A plastic hood sits on a steel tray on top of our barn robot, and its dome needs support far out to both sides at the rear. Someone may lean on it, so count on 400 N down on either support point.

The tray is a channel, 256 mm wide outside, with its rear end open; this piece goes on there. Measure from the tray's underside, its middle and its rear end. The support points lie 537 mm to each side, 156 mm forward of the end and 21 mm up. There the dome slopes down outward at 13°, and a 40 mm rubber pad goes between. The hood's flat top leaves 81 mm of height over the tray. Two more arms, 4 mm thick with tabs 26 mm high, join this piece 126.5 mm either side of the middle, 33 mm up. Damp, ammonia. 400 a year.

One sheet does two jobs: it closes the tray's end and reaches out to both support points. It is laser-cut from 6 mm S235 and stands on edge, where it is stiff against a load from above.

The middle part is 290 mm wide and 66 mm high, 15 mm under the hood's top. Outside it, both wings are bent 22.2° forward, with an inside radius of 6 mm, which brings their ends to the support points. Each wing tapers to 25 mm at the tip and ends in a straight seat 50 mm long, cut at 13° so that the pad lies flat on the dome.

With 400 N on one pad, the bending is greatest where the arm's slot crosses the sheet: 163 Nm on 4,080 mm³, about 40 MPa. The forward bend adds about 62 Nm of twist beside the tray's wall. On a section of 66 x 4 mm that would make about 176 MPa of shear, and S235 yields at about 136 MPa, so a 4 mm sheet could stay twisted. At 6 mm the shear is about 78 MPa, which is to be tested. The pads' designer is asked for pads that fit 6 mm sheet on the wings, with the same rubber over the edge. The two slots take the arms' tabs and place them for welding. The arms start at the sheet's rear face, so their designer is asked to make them 2 mm shorter than for a 4 mm sheet, which keeps their own pads in place. The piece is powder-coated together with the tray.

CAD program (FreeCAD, mm):

```python
"""Rear brace. The front is -y. The tray's underside lies at z = 919, and its rear end at y = -6: y = 0 is the sheet's rear face."""

import math
import FreeCAD as App
import Part
from FreeCAD import Vector

TENON_W = 26
TENON_PLAY = 0.2
LIFT = 70
SLEEVE_Z = 568
SLEEVE_L = 144
BUSH_FLANGE = 2
OVERRUN = 3
TOP_Z, TOP_T = SLEEVE_Z + SLEEVE_L + BUSH_FLANGE + LIFT + OVERRUN, 12
HOLDER_AXIS = 31
BLOCK_AXIS = 25
CROSS_T = 8
TRAY_T = 3
TRAY_HALF = 128
BRACE_T = 6  # 4 could stay twisted under a load on one pad
ARM_T = 4
BRACE_TOP = 985
BRACE_HALF = 145
BRACE_NOSE = 25
BRACE_SEAT = 50
REAR_CRANK = 22.2
REAR_WING = (444, 940, 13)
SLIDE_Z = TOP_Z + TOP_T
CROSS_Z = SLIDE_Z + HOLDER_AXIS + BLOCK_AXIS
CROSS_TOP = CROSS_Z + CROSS_T
TRAY_Z = CROSS_TOP + HOLDER_AXIS + BLOCK_AXIS
ARM_X, BRACE_MIDDLE = TRAY_HALF - TRAY_T / 2, (TRAY_Z + BRACE_TOP) / 2


def polar(r, angle):
    return r * math.cos(math.radians(angle)), r * math.sin(math.radians(angle))


def mortises(w, t, *places):
    w, t = w + TENON_PLAY, t + TENON_PLAY
    return [Part.makeBox(w, 3 * BRACE_T, t, Vector(x - w / 2, -2 * BRACE_T, z - t / 2)) for x, z in places]


def rolled(r, t, z0, z1, start, end):
    """A strip rolled to the inner radius r, between two angles."""
    base, up = Vector(0, 0, z0), Vector(0, 0, 1)
    strip = Part.makeCylinder(r + t, z1 - z0, base, up, end - start)
    strip = strip.cut(Part.makeCylinder(r, z1 - z0, base, up))
    return strip.rotated(Vector(0, 0, 0), up, start)


def brace_end(length, seat, slope):
    """A tapered end, from its root at x = 0 to the sloped seat of its pad."""
    run, fall = polar(BRACE_SEAT / 2, slope)
    return [(0, TRAY_Z), (length, seat - fall - BRACE_NOSE), (length, seat - fall), (length - 2 * run, seat + fall), (0, BRACE_TOP)]


def wing_root(crank):
    """On a brace's rear face: x runs along the wing, which is cranked toward the front."""
    bend = App.Placement(Vector(BRACE_HALF, -2 * BRACE_T, 0), App.Rotation(Vector(0, 0, 1), -crank))
    return bend * App.Placement(Vector(0, 2 * BRACE_T, 0), App.Rotation())


crank = REAR_CRANK
wing = REAR_WING

plate = Part.makeBox(BRACE_HALF, BRACE_T, BRACE_TOP - TRAY_Z, Vector(0, -BRACE_T, TRAY_Z))
plate = plate.cut(mortises(ARM_T, TENON_W, (ARM_X, BRACE_MIDDLE)))

points = [Vector(x, 0, z) for x, z in brace_end(*wing)]
end = Part.Face(Part.makePolygon(points + points[:1])).extrude(Vector(0, -BRACE_T, 0))
end = end.transformed(wing_root(crank).toMatrix())

strip = rolled(BRACE_T, BRACE_T, TRAY_Z, BRACE_TOP, 90 - crank, 90)
strip = strip.translated(Vector(BRACE_HALF, -2 * BRACE_T, 0))

plate = plate.multiFuse([strip, end]).removeSplitter()
plate = plate.fuse(plate.mirror(Vector(0, 0, 0), Vector(1, 0, 0))).removeSplitter()

result = plate
Part.show(result)
```
